The tail of a cleaning robot has a recess 524 mm wide with its ceiling 600 mm above the floor, and a panel must hide the frame and pipes inside it. It is held by M6 threads in the recess's wall at ±188 mm from the centre line and 501 mm up, on 3.5 mm spacers, and a 3 mm cable comes out from behind it near 568. A 38 mm suction hose passes through at about 232, and its lower end, near 165, sways 88 mm to either side. The squeegee that it serves has two arms, with their outer faces 42 mm to either side, which pass under the panel at up to 190, sway with the hose and rise 60 mm when the squeegee is lifted. The panel carries two small corner covers, each on 3.5 mm screws 44 mm apart centred at ±200 and 235 up, and a sensor cover on two more at ±25.5 and 570; 300 a year, splashed daily.

Everything here lies in one plane, so the panel is a flat blank: 2 mm mild steel, laser cut and painted. A formed plastic panel would need a tool and would gain nothing.

It is 480 mm wide and runs from 200 to 581 mm, which leaves 22 mm to the recess's sides and 19 to its ceiling. The hose and the squeegee's arms set the only special shape. A notch 180 mm wide reaches up to 329 mm, and below 262 it spreads to 300 mm at the lower edge, because the hose sways most at its lower end. The arms need that width too: at full sway they reach 124 mm from the centre line, just under the edge, and they are centred as they rise to 250.

Two 6.6 mm holes take the M6 screws. The six 3.8 mm holes let tapping screws pass from behind into the covers, so no heads show. A 10 mm hole at 568 leads the sensor's cable through from the gap behind. The cable turns down over this hole's edge, which would chafe it if it were left sharp from the laser. The edge is therefore rounded by 0.5 mm on both faces before painting. A grommet won't do, as the 3 mm cable leaves only 0.5 mm of the 3.5 mm gap for its lip.

CAD program (FreeCAD, mm):

```python
"""Bay panel."""

import math
import FreeCAD as App
import Part
from FreeCAD import Vector

BAY_X, BAY_HALF, BAY_TOP = -316, 262, 600
AHEAD = Vector(1, 0, 0)
SIDES = (-1, 1)  # right, left


def outline(corners, x):
    """A face at x through corners (y, z, radius)."""
    points = [Vector(x, y, z) for y, z, r in corners]
    runs = []
    for k, p in enumerate(points):
        r = corners[k][2]
        a = (points[k - 1] - p).normalize()
        b = (points[(k + 1) % len(points)] - p).normalize()
        half = a.getAngle(b) / 2
        lead = r / math.tan(half)
        middle = p + (a + b).normalize() * (r / math.sin(half) - r)
        runs.append((p + a * lead, middle, p + b * lead))
    edges = []
    for (a, m, b), following in zip(runs, runs[1:] + runs[:1]):
        edges.append(Part.Arc(a, m, b).toShape())
        edges.append(Part.LineSegment(b, following[0]).toShape())
    return Part.Face(Part.Wire(edges))


def holes(d, points):
    """Round holes through the panel."""
    return [Part.makeCylinder(d / 2, 4, Vector(BAY_FACE - 1, y, z), AHEAD) for y, z in points]


BAY_INSERTS = [(s * 188, 501) for s in SIDES]
BAY_SPACER = 3.5
BAY_FACE = BAY_X - BAY_SPACER - 2
WEDGE_Y = 200
WEDGE_SCREWS = [(s * WEDGE_Y + dy, 235) for s in SIDES for dy in (-22, 22)]
EYE_SCREWS, RADAR_Z = [(s * 25.5, 570) for s in SIDES], 579

h = BAY_HALF - 22
half = [(90, 329, 14), (90, 262, 14), (150, 200, 4), (h, 200, 4), (h, BAY_TOP - 19, 4)]  # the notch widens for the swinging hose and arms
p = outline(half + [(-y, z, r) for y, z, r in reversed(half)], BAY_FACE).extrude(AHEAD * 2)
p = p.cut(
    holes(6.6, BAY_INSERTS)
    + holes(10, [(0, RADAR_Z - 11)])
    + holes(3.8, WEDGE_SCREWS + EYE_SCREWS)
)
rims = [e for e in p.Edges if isinstance(e.Curve, Part.Circle) and abs(e.Curve.Radius - 5) < 0.01]
p = p.makeFillet(0.5, rims)  # the sensor's cable turns down over this hole's edge

result = p
Part.show(result)
```
